A drone's autopilot measures motion, so it must not feel the rotors, which shake the body at 20 to 42 Hz. It will float on four soft gel mounts. Design the carrier between the two; 40 a year.

From the carrier's middle:
- The autopilot is 54 x 86 x 20 mm and weighs 75 g. It has four M3 threads in its base, 44 mm apart across and 76 mm along.
- The gel mounts are 15 mm across, each with an M4 stud pointing up and a stiffness of 0.2 N/mm. They stand 74 mm apart across and 72 mm along.
- Circuit boards begin 48 mm ahead and 59 mm behind.

The floating mass should settle near 13 Hz. Screws reach the autopilot from below. Dry, with some condensation.

Four mounts give 0.8 N/mm together, so 13 Hz needs a floating mass of about 120 g. Autopilot, screws, nuts and the mounts' upper ends already take roughly 95 g, which leaves some 25 g for the carrier.

A flat plate of 1.2 mm 6061-T6 stays within that at 19 g; the 114 g then float at 13.3 Hz. It measures 92 x 90 mm, just enough to surround the mounts' studs, and leaves 3 mm to the nearer board. A 34 x 66 mm window under the autopilot takes out 7 g; the autopilot's own case bridges it once it is screwed down.

The four 4.5 mm holes take the studs, and four 3.4 mm holes the autopilot's screws. The pairs lie side by side, so the load path between a screw and its mount is short. Laser cutting makes the whole shape; tumbling and anodising finish it.

CAD program (FreeCAD, mm):

```python
"""Autopilot tray."""

import FreeCAD as App
import Part
from FreeCAD import Vector

CLEAR = {3: 3.4, 4: 4.5, 5: 5.5, 6: 6.6}
SKIN = 1.2
TRAY = (92, 90)
TRAY_MOUNTS = (74, 72)
PILOT_SCREWS = (44, 76)


def corners(size, x=0, y=0):
    return [(x + sx * size[0] / 2, y + sy * size[1] / 2) for sx in (-1, 1) for sy in (-1, 1)]


def rounded_plate(length, width, radius, z, height):
    plate = Part.makeBox(length, width, height, Vector(-length / 2, -width / 2, z))
    uprights = [e for e in plate.Edges if e.BoundBox.ZLength > height / 2]
    return plate.makeFillet(radius, uprights)


tray = rounded_plate(*TRAY, 10, 0, SKIN)
cuts = [rounded_plate(PILOT_SCREWS[0] - 10, PILOT_SCREWS[1] - 10, 6, -1, SKIN + 2)]
for x, y in corners(TRAY_MOUNTS):
    cuts.append(Part.makeCylinder(CLEAR[4] / 2, SKIN + 2, Vector(x, y, -1)))
for x, y in corners(PILOT_SCREWS):
    cuts.append(Part.makeCylinder(CLEAR[3] / 2, SKIN + 2, Vector(x, y, -1)))

result = tray.cut(cuts)
Part.show(result)
```
